- Structural floor of a one-person air shower. It carries the tread and ties the two side cases together at the bottom.
- Datum: the middle of the passage at floor level; x across the passage, y along it.
- Above: a 1.5 mm stainless tread, underside at z = 28.5 mm.
- Below: five ribs across the passage at y = 0, ±128 and ±256 mm, each with two walls 50 mm apart over their outsides.
- Sides: upright rails of the cases at x = ±403.2 mm, with 4.5 mm holes at y = ±235 and ±315 mm, z = 16 mm. The screws come from inside the cases. Under each side edge lies a case's foot plate, top at z = 2 mm, from x = ±400 mm outward.
- Room along the passage: y = ±360 mm.
- Load: 1,500 N on one heel, 60 mm wide, anywhere on it.
- Hidden under the tread, not wiped; up to 85% humidity.
- 300 a year.

A heel between two ribs is the hard case. The clear span is 128 − 50 = 78 mm, and the moment is 1,500 × (78/4 − 60/8) = 18,000 N·mm. On a strip 60 mm wide, 2 mm of steel alone would see 18,000 / 40 = 450 MPa and yield. Bonded to the tread it works as 3.5 mm: 18,000 / 122.5 = 147 MPa, below yield for both steels. So the pan is 2 mm thick, with a flat top for the adhesive.

Nobody wipes it, so powder-coated mild steel is enough. It is laser-cut and folded, and the ribs are spot-welded underneath before coating.

All four edges are turned down as legs. The end walls are 28.5 mm high and stand on the floor. The side walls are 26.5 mm, because they stand on the foot plates, which are 2 mm higher.

Each side wall has four 3.3 mm pilot holes, into which 4.2 mm tapping screws cut their own thread. No nut has to be held under the floor.

The part in build123d (millimetres):

```python
"""Base pan, drawn upside down: its top face lies on z = 0, which is 28.5 mm above the floor, and z runs down from there."""

from functools import reduce
from itertools import product as combinations
from operator import mul
from build123d import *

PASSAGE = 800
FLOOR = 30
PANEL_T = 1.2
STIFF = 1.5
HEAVY = 2
PILOT = 3.3
BAY = 360
PANEL_GAP = 1
PANEL_FOAM_SET = 2
SEAT = PANEL_T + PANEL_FOAM_SET
CASE_FOOT = HEAVY
BASE_SCREWS = [(y, 16) for y in (-315, -235, 235, 315)]  # y, and height above the floor
PANEL_W = 2 * (BAY - PANEL_GAP)
BASE_H = FLOOR - STIFF


def wall(x=0, y=0, z=0):
    """A frame on a plane parallel to the chamber wall: X along y, Y up, Z into the side case."""
    return Pos(x, y, z) * Plane.YZ.location


def front(x=0, y=0, z=0):
    """A frame on a plane parallel to the door: X along x, Y up, Z out of the cabinet."""
    return Pos(x, y, z) * Plane.XZ.location


def spots(points, z=0):
    return [Pos(x, y, z) for x, y in points]


def places(*levels):
    """Every chain of one location from each level; a level is a location or a list of them."""
    return [reduce(mul, chain) for chain in combinations(*(v if isinstance(v, list) else [v] for v in levels))]


CUT = Mode.SUBTRACT
ON = (Align.CENTER, Align.CENTER, Align.MIN)


def both(half):
    return -half, half


def holes(frame, points, d, depth=4):
    """Round holes at points of a frame, reaching depth to either side of it."""
    with Locations(*places(frame, spots(points))):
        Cylinder(d / 2, 2 * depth, mode=CUT)


def folded(path, t, radii=None):
    """The section of a folded sheet that lies to the left of path. radii: inside, one for each corner."""
    points = [Vector(*p) for p in path]
    ways = [(b - a).normalized() for a, b in zip(points, points[1:])]
    lefts = [Vector(-w.Y, w.X) for w in ways]
    other = [p + (a + b) * (t / (1 + a.dot(b))) for p, a, b in zip(points, lefts[:1] + lefts, lefts + lefts[-1:])]
    with BuildSketch() as section:
        Polygon(*points, *reversed(other), align=None)
        for k, r in enumerate(radii or [t] * (len(path) - 2), 1):
            turns_left = ways[k - 1].cross(ways[k]).Z > 0
            for corner, outside in ((points[k], turns_left), (other[k], not turns_left)):
                fillet(section.vertices().sort_by_distance(corner)[0], r + t * outside)
    return section.sketch


def fold(frame, path, t, span, radii=None):
    """A folded sheet: its section lies in the frame's XY and runs over span along the frame's Z."""
    extrude(frame * Pos(0, 0, span[0]) * folded(path, t, radii), span[1] - span[0], dir=Plane(frame).z_dir)


def pan(length, width, t, walls, radius=None):
    """A tray on z = 0. walls: (height, return lip, length or None) toward +x, +y, -x and -y."""
    outer = (radius or t) + t
    Box(length - 2 * outer, width - 2 * outer, t, align=ON)
    for k, (height, lip, span) in enumerate(walls):
        out, along = (length / 2, width) if k % 2 == 0 else (width / 2, length)
        path = [(out - 2 * outer, 0), (out, 0), (out, height)] + [(out - lip, height)] * bool(lip)
        fold(Rot(0, 0, 90 * k) * front(), path, t, both((span or along - 2 * outer) / 2), [outer - t] * (len(path) - 2))


with BuildPart() as sheet:
    pan(PASSAGE + 2 * SEAT, PANEL_W, HEAVY, [(BASE_H - CASE_FOOT, 0, None), (BASE_H, 0, None)] * 2)
    for x in both(PASSAGE / 2 + SEAT):
        holes(wall(x), [(y, BASE_H - z) for y, z in BASE_SCREWS], PILOT)

result = sheet.part
```
